- Function: hang a circuit board and, below it, a video transmitter under a drone's metal frame, and lead the transmitter's heat up into the frame.
- Datum: underside of the frame, measured downward.
- Frame: M2 screw from above, 4.5 mm into the post.
- Board: from 8.0 to 9.6 mm, held by a silicone grommet of 3.5 mm bore, 6 mm flange and 9.2 mm free length. The grommet must end up squeezed by 0.8 mm, between this part and the transmitter.
- Transmitter: its top bears on the post's end at 15 mm; M2 screw from below, 4.0 mm in.
- Heat: 2 W a post.
- Load: about 4 N from the grommet; a quarter of a 17 g transmitter at 4 g adds 0.2 N.
- Air at up to 45 °C.
- Four a craft, 6,000 a year.

Heat and the grommet's squeeze set this part; the forces are slight. A turned 7075 post conducts well and holds M2 threads in a thin wall.

The lower part is a 3.5 mm neck that fits the grommet's bore. It is 8.4 mm long, against the grommet's free 9.2 mm, so screwing up the transmitter gives exactly the 0.8 mm squeeze. Above it the post is 5 mm across, and the step forms a shoulder 0.75 mm wide for the grommet to press on.

Each end is tapped M2, 5.2 mm deep, which leaves solid metal between the holes and 0.75 mm of wall in the neck. Along its length the post has about 12 K/W, so 2 W costs 24 K, before contact losses. Stainless steel would conduct roughly an eighth as well. The end edges have 0.2 mm chamfers, so that the faces bear flat.

The part in CadQuery (millimetres):

```python
"""Stack post. It carries the main board's grommet on its neck and the transmitter on its end, whose heat it leads to the frame.

Drawn upward from its lower end at z = 0, so the frame's underside lies at z = 15. DECK and BOARD_Z are the heights of the frame's and the board's undersides above the floor.
"""

import cadquery as cq

DECK = 34.5
M2, M25, M3 = 2, 2.5, 3
TAP_DRILL, PITCH = {M2: 1.6, M3: 2.5}, {M2: 0.4, M25: 0.45, M3: 0.5}
STACK_POST_D, STACK_NECK_D, STACK_POST_L, STACK_THREAD = 5, 3.5, 15, 5.2
POST_CHAMFER = 0.2
BOARD_Z = 24.9
BOARD_T = 1.6
GROMMET_LIP = 1.4

STACK_POST = (STACK_POST_D, STACK_POST_L, [(M2, STACK_THREAD)] * 2)
STACK_NECK = (STACK_NECK_D, STACK_POST_L - (DECK - BOARD_Z - BOARD_T - GROMMET_LIP))


def post(d, length, threads, neck=None):
    """A standoff along z from 0, with a blind tapped hole (size, depth) in each end; neck: the diameter and length of a thinner lower end."""
    standoff = cq.Workplane("XY").circle(d / 2).extrude(length)
    if neck:
        standoff = standoff.cut(ring(neck[0], d, 0, neck[1]))
    standoff = standoff.faces("<Z or >Z").edges().chamfer(POST_CHAMFER)
    for z, inward, (size, depth) in zip((0, length), (1, -1), threads):
        end = cq.Workplane("XY", origin=(0, 0, z))
        standoff = standoff.cut(end.circle(size / 2).extrude(inward * depth))
        standoff = standoff.cut(end.circle(TAP_DRILL[size] / 2).extrude(inward * (depth + 1.5 * PITCH[size])))
    return standoff


def ring(inside, outside, z0, z1):
    return cq.Workplane("XY", origin=(0, 0, z0)).circle(outside / 2).circle(inside / 2).extrude(z1 - z0)


result = post(*STACK_POST, STACK_NECK)
```
